At each corner of a belt-driven canister loop, a 10 mm steel plate carries a pulley. The plate needs stiffening, and must be tied to an upright cheek that is bolted to the neighbouring beam. Two of these pieces stand on each plate, at right angles. Measure along from the pulley's axis, and up from the plate.

- The piece stands 63 mm to one side of the axis. The cheek's face is at 269 mm, 76 mm high.
- The pulley's rim, 130 mm in radius, passes 36 mm up. Belt cleats and their screws pass 40 mm up, as far out as 166 mm.
- The second piece's near face lies at -60 mm.
- The belt tilts the axle with 146 N m, shared by the two pieces.
- 240 a year.

Everything that moves passes at 36 mm or higher as far as 166 mm out, while the cheek wants support over its full 76 mm. So the rib has two heights. It stays 28 mm high out to 180 mm, which leaves 8 mm under the pulley's rim and 12 mm under the screws. From there it slopes up to 76 mm at the cheek.

It starts at -45 mm, which keeps it 15 mm short of its partner's near face.

Standing on edge, 6 x 28 mm has a section modulus of 784 mm³. The belt turns a right angle here, so it tilts the axle at 45° to both pieces, and each takes 146 / √2 = 103 N m. That gives 132 MPa even if the plate below is ignored. S235 is enough.

The shape is flat, so the laser cuts it complete. It is welded to plate and cheek, and painted with them.

The part in FreeCAD (millimetres):

```python
"""Corner rib, drawn lying flat: x runs along from the pulley's axis, y up from the plate, and z through the thickness from its middle."""

import math
import FreeCAD as App
import Part
from FreeCAD import Vector

PROFILE = (40, 80)  # slotted section, slot 8, cores for M8
LOOP_R = 295
CHEEK, CORNER_RIB = (60, 76, 6), (-45, 180, 28)  # ribs that tie a corner plate to its beams; they pass under belt and pulley

(start, knee, low), (_, h, t) = CORNER_RIB, CHEEK
end = LOOP_R - PROFILE[0] / 2 - t
radius = 10
z = -t / 2

sides = Part.makePolygon([
    Vector(start, low - radius, z),
    Vector(start, 0, z),
    Vector(end, 0, z),
    Vector(end, h, z),
    Vector(end - 15, h, z),
    Vector(knee, low, z),
    Vector(start + radius, low, z),
])
bend = radius * math.sqrt(0.5)
corner = Part.Arc(
    Vector(start + radius, low, z),
    Vector(start + radius - bend, low - radius + bend, z),
    Vector(start, low - radius, z),
).toShape()
rib = Part.Face(Part.Wire(sides.Edges + [corner])).extrude(Vector(0, 0, t))

result = rib
Part.show(result)
```
